All sizes are from the axis of a horizontal servo motor and from its mounting face.
- Job: the wall of a cover that keeps aluminium splashes and knocks off the motor.
- The motor is 174 mm square and 245 mm long with its encoder cap. Its power plug reaches 117 mm below the axis, and leads come to it from below.
- A flat lid will be welded over the far end.
- Two small angle feet will be welded to the outside. Their screws sit at axis height, 115 mm to the left and 132 mm to the right, each 19 mm off the wall's outer face.
- The cover comes off along the axis for a motor change.
- Yearly need: 1,000.

The feet put the outer faces 96 mm left and 113 mm right of the axis. Inside, that leaves 7 and 24 mm beside the motor. I set the top 10 mm above it and make the wall 256 mm long, so the lid clears the encoder cap by 11 mm.

The underside stays open. The plug and its leads pass there, and water drains out. On the right the wall turns in by 30 mm at 45° at the bottom, which stiffens a long free edge; the upper right corner has the same slope.

Splashes would burn through a plastic cover, so it is DC01 sheet. At 2 mm it stands knocks and welds without burning away. Four bends on the brake form the wall from a plain rectangle. At 1,000 a year a press tool would not pay.

The part in FreeCAD (millimetres):

```python
"""Wall of the motor's cover. The motor's axis runs along y at x = 312, z = 670, and its mounting face is at y = -100.
The wall runs from that face toward -y; z is up, and seen from the lid's end, left is -x and right is +x."""

import math
import FreeCAD as App
import Part
from FreeCAD import Vector


def rounded_corners(points):
    """For each corner (point, radius): where its arc starts, its middle, its end, and its radius."""
    out = []
    for k, (p, r) in enumerate(points):
        if not r:
            out.append((p, p, p, 0))
            continue
        a = (points[k - 1][0] - p).normalize()
        b = (points[(k + 1) % len(points)][0] - p).normalize()
        half = math.acos(a.dot(b)) / 2
        leg = r / math.tan(half)
        out.append((p + a * leg, p + (a + b).normalize() * (r / math.sin(half) - r), p + b * leg, r))
    return out


def outline(points):
    """The face inside a polygon with rounded corners."""
    corners, lines = rounded_corners(points), []
    for (start, middle, end, r), following in zip(corners, corners[1:] + corners[:1]):
        if r:
            lines.append(Part.Arc(start, middle, end).toShape())
        lines.append(Part.LineSegment(end, following[0]).toShape())
    return Part.Face(Part.Wire(lines))


J2_MOTOR_Y = -100
COVER_T = 2
BEND_RADIUS = 2  # inside of the bends
J2_COVER_X, J2_COVER_Z, J2_COVER_END = (217, 424), (558, 768), -356
# the middle of the wall's section, as (x, z)
J2_COVER_PATH = [(J2_COVER_X[0], J2_COVER_Z[0]), (J2_COVER_X[0], J2_COVER_Z[1]), (J2_COVER_X[1] - 30, J2_COVER_Z[1]), (J2_COVER_X[1], J2_COVER_Z[1] - 30),
                 (J2_COVER_X[1], J2_COVER_Z[0] + 30), (J2_COVER_X[1] - 30, J2_COVER_Z[0])]

path = [Vector(x, J2_MOTOR_Y, z) for x, z in J2_COVER_PATH]
ways = [(b - a).normalize() for a, b in zip(path, path[1:])]
outer, inner = [], []
for p, a, b in zip(path, ways[:1] + ways, ways + ways[-1:]):
    way = a + b
    offset = Vector(-way.z, 0, way.x) * (COVER_T / 2 / (1 + a.dot(b)))
    bent = a.dot(b) < 1 - 1e-6
    outer.append((p + offset, BEND_RADIUS + COVER_T if bent else 0))
    inner.append((p - offset, BEND_RADIUS if bent else 0))

result = outline(outer + inner[::-1]).extrude(Vector(0, J2_COVER_END - J2_MOTOR_Y, 0))
Part.show(result)
```
